Six posts, 360 a year, join the base of a 750 kg wafer-cleaning machine to the mild steel beams above it. With the top of the base rail as zero, each post stands on that 50 mm wide rail and ends under an 8 mm steel cap, 50 mm square, whose top is at 930 mm; cross beams 50 mm square meet its sides with their tops at 445, 807 or 930 mm, lengthwise rails 20 to 50 mm wide meet it between 475 and 930 mm, flush with its outer face, and on the front posts a ledge rail lies against that face from 900 to 930 mm. While the feet are being levelled, two posts may carry the whole machine, 750 x 9.81 / 2 = 3.7 kN each, in a cleanroom where nothing may rust or flake.

The post has to hold a cap at a set height and give beams a flat face on every side. I take 50 x 50 x 3 mm box section in S235 and saw it square to 922 mm, which is 930 mm less the 8 mm cap. Mild steel welds directly to the rails and beams, and the finished frame is powder coated as one, so the coat also covers the welds.

The 50 mm width matches the base rail, the cap and the cross beams, so no edge stands out at a joint. Load does not decide the section: its area is about 548 mm², and 3700 N / 548 mm² is 6.8 MPa. No face of the post is milled after welding, so the 3 mm wall needs no allowance for it. The post has no holes, because the cap, the beams and the rails are welded on. The base rail and the cap close its ends.

The model, in CadQuery:

```python
"""Frame post."""

import cadquery as cq

SILL_Z = 75  # top of the base
LEDGE_Z = 1005  # top of the cabinet
POST = (50, 50, 3)
CAP_T = 8


def box_tube(section, length):
    width, height, wall = section
    outer = cq.Workplane("XY").rect(width, height).extrude(length).edges("|Z").fillet(1.5 * wall)
    bore = (
        cq.Workplane("XY")
        .rect(width - 2 * wall, height - 2 * wall)
        .extrude(length)
        .edges("|Z")
        .fillet(wall / 2)
    )
    return outer.cut(bore)


result = box_tube(POST, LEDGE_Z - CAP_T - SILL_Z)
```
